At the back of a tracked robot, a wall has to close the equipment tray and shield the cable gland and vent on the hull's end behind it. The tray floor, 2 mm sheet, 326 mm wide with 10 mm corners, is welded to the wall; from its underside, the gland and vent lie 36 to 45 mm down and a charging socket that must stay reachable begins 100 mm down. A 57 mm spacer on the hull's end meets the wall at mid-width, 45 mm down, and takes an M8 screw with a 30 mm washer. The tracks' inner edges are 174 mm either side of the middle and reach 66 mm behind the hull; reversing onto a rock between them can push with 1.6 kN. Wet, gritty service, ten a year.

The wall is a U of 3 mm sheet: 332 mm across the back, with sides 56 mm long. That fits round the floor and leaves 8 mm to each track. Its back stands 60 mm behind the hull, so the tracks and the screw's head meet a broad obstacle first.

It is 117 mm high. It goes 89 mm below the floor, which covers gland and vent and ends 11 mm above the charging socket. Above the floor it leaves a 26 mm rim that keeps things on the tray.

A push at the middle goes through the 9 mm hole's washer and the spacer into the hull, not into the weld. A rock that strikes to one side can dent the sheet, which I accept for a shield.

5052 welds and bends well. The inside bend radius is 10 mm to follow the floor's corners, so the weld has no gap to bridge. Laser and brake need no tooling.

The model, in CadQuery:

```python
"""Tail wall, lying on the outer face of its right side: x runs back from that side's free end, y up from the lower edge, z across to the left.
TOW_Z and TAIL_Z are heights above the ground; the tray floor's underside is 200 up, at y = 89."""

import cadquery as cq

TOW_Z = 155
TAIL_W = 332
TAIL_Z = 111
TAIL_H = 117
TAIL_SIDE = 56
TAIL_T = 3
TAIL_R = 10
TAIL_CORNER = 4

inside = (
    cq.Workplane("XY", origin=(-1, -1, TAIL_T))
    .box(TAIL_SIDE - TAIL_T + 1, TAIL_H + 2, TAIL_W - 2 * TAIL_T, centered=False)
    .edges("|Y and >X")
    .fillet(TAIL_R)
)
tow_hole = (
    cq.Workplane("YZ", origin=(0, TOW_Z - TAIL_Z, TAIL_W / 2))
    .circle(9 / 2)
    .extrude(TAIL_SIDE + 1)
)

result = (
    cq.Workplane("XY")
    .box(TAIL_SIDE, TAIL_H, TAIL_W, centered=False)
    .edges("|Y and >X")
    .fillet(TAIL_R + TAIL_T)
    .edges("|Z and <X")
    .fillet(TAIL_CORNER)
    .cut(inside)
    .cut(tow_hole)
)
```
